- Clip that presses a copper meter jaw onto the blade plugged into it.
- Jaw: U-shaped, 18 mm across its legs and 19 mm long, 37 mm high; heights are from its seat. The legs are 1.5 mm thick and roll inward at the top into two leaves, 2 mm apart, which grip the blade.
- Each leg has a window on its middle, 3 mm wide, from 16 to 28 mm up.
- The clip slides on from one open end of the jaw and must stay on when the meter is pulled.
- The blade, 19 x 2.4 mm, enters from above and spreads the jaw by 0.4 mm.
- Fitters offer the meter by eye, up to 7 mm too far toward the clip's end of the jaw. The clip should lead the blade back.
- Room: up to 38.5 mm high, and 20 mm from the jaw's centre at that end.
- Warm, damp, never serviced. 34,000 a year.

It must keep its force for decades in warm, damp air without plating, so it is 0.8 mm stainless spring steel 301, cut from strip and formed on a multi-slide.

The clip is a C, 10 mm high, which fits the 12 mm windows. Its back passes 1.6 mm behind the jaw's end. The arms close toward the middle of the legs, where a knuckle on each dips into the window and stops the clip sliding off. Beyond the knuckles the tips flare out, so the clip opens itself as it is pushed on. It is bent closer than it sits, which gives the preload.

A tab 9 mm wide rises from the back and leans outward. It ends 38 mm above the seat, 1 mm above the jaw, and 17.5 mm from the jaw's centre. The blade's edge belongs at 9.5 mm, so the tab catches one offered 7 mm off and slides it in.

CAD program (CadQuery, mm):

```python
"""Jaw spring. Its flared tab leads in a blade that is offered too far toward the clip's end of the jaw.
z = 0 is the clip's lower edge, 17 mm above the jaw's seat; y runs from the jaw's middle toward the clip's back."""

import cadquery as cq

JAW_W = 18
JAW_RISE = 37
SPRING_T, SPRING_R, CLIP_W, CLIP_H, CLIP_BACK, GUIDE_W, GUIDE_FLARE = 0.8, 3.2, 10, 17, 11.5, 9, 6


def rounded(points, r, offset):
    """The start, the ends of each corner's arc and the end of a polyline, moved to its right.
    The arcs have radius r before the move."""
    points = [cq.Vector(*p) for p in points]
    ways = [(q - p).normalized() for p, q in zip(points, points[1:])]
    shifts = [way.cross(cq.Vector(0, 0, 1)) * offset for way in ways]
    ends = [points[0] + shifts[0]]
    for i, corner in enumerate(points[1:-1]):
        a, b = ways[i], ways[i + 1]
        setback = r * (a - b).Length / (a + b).Length
        ends += [corner - a * setback + shifts[i], corner + b * setback + shifts[i + 1]]
    ends.append(points[-1] + shifts[-1])
    return [(p.x, p.y) for p in ends]


def fold(plane, points, t, r):
    """The outline of bent sheet through the corners of its centre line."""
    there = rounded(points, r + t / 2, t / 2)
    back = rounded(points[::-1], r + t / 2, t / 2)
    outline = cq.Workplane(plane).moveTo(*there[0])
    for side in (there, back):
        if side is back:
            outline = outline.lineTo(*back[0])
        for start, end in zip(side[1:-1:2], side[2:-1:2]):
            outline = outline.lineTo(*start).tangentArcPoint(end, relative=False)
        outline = outline.lineTo(*side[-1])
    return outline.close()


def both(points):
    """The right half of a symmetric line, from the middle outward, with its left half before it."""
    return [(-x, y) for x, y in reversed(points)] + list(points)


def c_clip(across, back, width):
    """Bent closer than it sits, it squeezes a jaw's legs; its knuckles catch in their windows"""
    leg = (across + SPRING_T) / 2
    line = both([(leg + 2.5, back), (leg - 0.8, 0), (leg + 1.2, -4.5)])
    return fold("XY", line, SPRING_T, SPRING_R).extrude(width)


guide = fold(
    "YZ",
    [(CLIP_BACK, CLIP_W), (CLIP_BACK, CLIP_W + 3), (CLIP_BACK + GUIDE_FLARE, JAW_RISE - CLIP_H + 1)],
    SPRING_T,
    SPRING_R,
).extrude(GUIDE_W / 2, both=True)

clip = c_clip(JAW_W, CLIP_BACK, CLIP_W).union(guide)

result = clip
```
